The wire feeder on a welding robot has a housing of 1.5 mm sheet: a floor with two end walls, and a removable cover. This part joins the cover to an end wall in the inside corner, one at each end.

Heights are from the underside of the floor.

- End wall: M4 screws at 43 and 133 mm, 6 mm from the cover's inner face.
- Cover: M4 screws at 25 and 151 mm, 6 mm from the end wall's inner face.
- At one end, an M5 screw at 74 mm through the end wall also holds a cable clip.
- Free height in the corner: 4 to 168 mm.
- The cover comes off for service, so its threads are used again and again.
- Two per robot, 800 a year; the same piece should serve both ends.

Sheet of 1.5 mm holds only two turns of an M4 thread, too few for a cover that is removed often. A solid post gives every screw a proper thread and ties the two sheets together at the corner.

The screws lie 6 mm from each sheet, so 12 mm square bar puts them on the middle of its faces. The stock's own surfaces are the contact faces; the bar is only sawn, drilled and tapped. I choose 6061 because it taps easily and needs no paint.

The post is 157 mm long, from 9 to 166 mm above the datum. That leaves at least 15 mm beyond the end screws. The two directions of M4 holes are 18 mm apart in height, so they don't meet.

All threads go right through. With the M5 hole in both posts, one piece fits either end. Tumbling removes the burrs.

CAD program (FreeCAD, mm):

```python
"""Feeder post.

The underside of the housing's floor is z = 112, and the post's middle is x = y = 0. The cover lies on the +y face, the end wall on one of the x faces.
"""

import FreeCAD as App
import Part
from FreeCAD import Vector

ELBOW_RISE = 200
BACK, FAR = Vector(1, 0, 0), Vector(0, 1, 0)


def tap(way, at, d, depth):
    """The tools of through holes that come from way; at are their mouths."""
    return [Part.makeCylinder(d / 2, depth + 2, p + way, way * -1) for p in at]


CLIP_REACH = 14
POST_SIDE, POST_Z, POST_SCREW_Z, COVER_SCREW_Z = 12, (121, 278), (155, 245), (137, 263)

wall_screws = tap(BACK, [Vector(POST_SIDE / 2, 0, z) for z in POST_SCREW_Z], 4, POST_SIDE)
cover_screws = tap(FAR, [Vector(0, POST_SIDE / 2, z) for z in COVER_SCREW_Z], 4, POST_SIDE)
clip_screw = tap(BACK, [Vector(POST_SIDE / 2, 0, ELBOW_RISE - CLIP_REACH)], 5, POST_SIDE)

blank = Part.makeBox(POST_SIDE, POST_SIDE, POST_Z[1] - POST_Z[0], Vector(-POST_SIDE / 2, -POST_SIDE / 2, POST_Z[0]))

result = blank.cut(wall_screws + cover_screws + clip_screw)
Part.show(result)
```
